In a camera gimbal, this part holds the standing side of the roll motor: bearings, winding and driver board. Lengths run along the axis from z = 0; the turning head, 0.77 kg, hangs at z = -88 and sees 5 g. Two 8 x 14 x 4 mm bearings, rated 386 N, run on the head's shaft; the far one starts at z = 6.2, and the near one may start no lower than z = -4.4, where the shaft has its shoulder. The winding has a 16 mm bore, is 26 mm across and spans z = -3.5 to 2.5. A cast arm grips from outside with a 31 mm bore and four radial M2 screws at z = 11.6, bearings 60, 120, 240 and 300°. The driver board, 30.4 mm across, lies at z = 14.2 with M1.6 screws at (9.4, 9.4) and (-9.4, -9.4); phase leads reach it at (0, 10.2). Shaft clip and magnet need radius 7 up to z = 12.4. 20,000 yearly.

The overhung head decides the bearing spacing. With centres 10.6 mm apart, the nearer bearing carries 0.77 x 9.81 x 96.2 / 10.6 = 69 N per g, or 345 N at 5 g. At 5.6 mm it would see about 650 N and fail its rating.

Both seats and the winding's seat must run true, so I turn the part from 6061-T6 bar. The tube is 15.96 mm outside and takes the winding against a shoulder. Its wall is 1 mm at the near bearing. A ledge between the bearings sets their places, and both outer rings are pressed in.

A 1.2 mm web joins the tube to a rim 30.96 mm across. The head's 3.7 N m puts roughly 90 MPa into that web away from the lead hole, a third of the alloy's yield. The rim is 3.9 mm thick and takes the arm's radial screws as well as the board's. Its recess clears clip and magnet, and a 2.6 mm hole in the web passes the phase leads.

The part in FreeCAD (millimetres):

```python
"""Roll carrier."""

import math
import FreeCAD as App
import Part
from FreeCAD import Vector

LEAD_IN = 0.3
BEARING_PRESS = 0.012
CUP_BORE_R = 15.5
RIM_R, SEAT_SCREWS = CUP_BORE_R - 0.02, (60, 120, 240, 300)  # four screws draw a link's halves onto each rim
CARRIER_SCREW_Z = 11.6
LEAD_HOLE_D = 2.6
SMALL_BEARING_R, SMALL_BEARING_W, SMALL_BEARING_Z = 7, 4, (0.6, 6.2)  # MR148 bearings
STRETCH = 5  # the roll bearings stand wider apart: 69 N a g from the overhung head, rated 386
CARRIER_Z, CARRIER_WEB_Z, CARRIER_RECESS_R, CARRIER_TUBE_R = (9, 14.2), SMALL_BEARING_Z[1] + SMALL_BEARING_W, 11.6, 8
SMALL_STATOR_Z = (1.5, 7.5)
LEAD_HOLE = (0, 10.2)
DRIVER_SCREWS = [(9.4, 9.4), (-9.4, -9.4)]


def polar(r, angle):
    return r * math.cos(math.radians(angle)), r * math.sin(math.radians(angle))


def holes(z, spots, d, depth):
    return [Part.makeCylinder(d / 2, depth, Vector(x, y, z)) for x, y in spots]


def turned(profile):
    """Revolves a profile of (radius, height) about the z axis."""
    points = [Vector(r, 0, z) for r, z in profile]
    face = Part.Face(Part.makePolygon(points + points[:1]))
    return face.revolve(Vector(0, 0, 0), Vector(0, 0, 1), 360)


def rim_taps(z):
    taps = []
    for bearing in SEAT_SCREWS:
        x, y = polar(CUP_BORE_R, bearing)
        taps.append(Part.makeCylinder(1, 6, Vector(x, y, z), Vector(-x, -y, 0)))
    return taps


def carrier_profiles():
    """Outside and inside from the tube's end, and inside from the top."""
    (under, top), web, high = CARRIER_Z, CARRIER_WEB_Z, SMALL_BEARING_Z[1]
    seat, stem, ledge = SMALL_BEARING_R - BEARING_PRESS / 2, CARRIER_TUBE_R - 0.02, SMALL_BEARING_R - 0.6
    low, stator = SMALL_BEARING_Z[0] - STRETCH, SMALL_STATOR_Z[1] - STRETCH
    tube = [(stem - LEAD_IN, low), (stem, low + LEAD_IN), (stem, stator), (stem + 0.8, stator)]
    lower = [(seat + LEAD_IN, low), (seat, low + LEAD_IN), (seat, low + SMALL_BEARING_W), (ledge, low + SMALL_BEARING_W)]
    return ([*tube, (stem + 0.8, under), (RIM_R, under), (RIM_R, top)], [*lower, (ledge, high)],
            [(CARRIER_RECESS_R, top), (CARRIER_RECESS_R, web), (seat + LEAD_IN, web), (seat, web - LEAD_IN), (seat, high)])


(outside, lower, upper), (under, top) = carrier_profiles(), CARRIER_Z
carrier = turned([*outside, *upper, *reversed(lower)])
carrier = carrier.cut([
    *rim_taps(CARRIER_SCREW_Z),
    *holes(under, DRIVER_SCREWS, 1.6, top - under),
    *holes(under, [LEAD_HOLE], LEAD_HOLE_D, top - under),
])

result = carrier
Part.show(result)
```
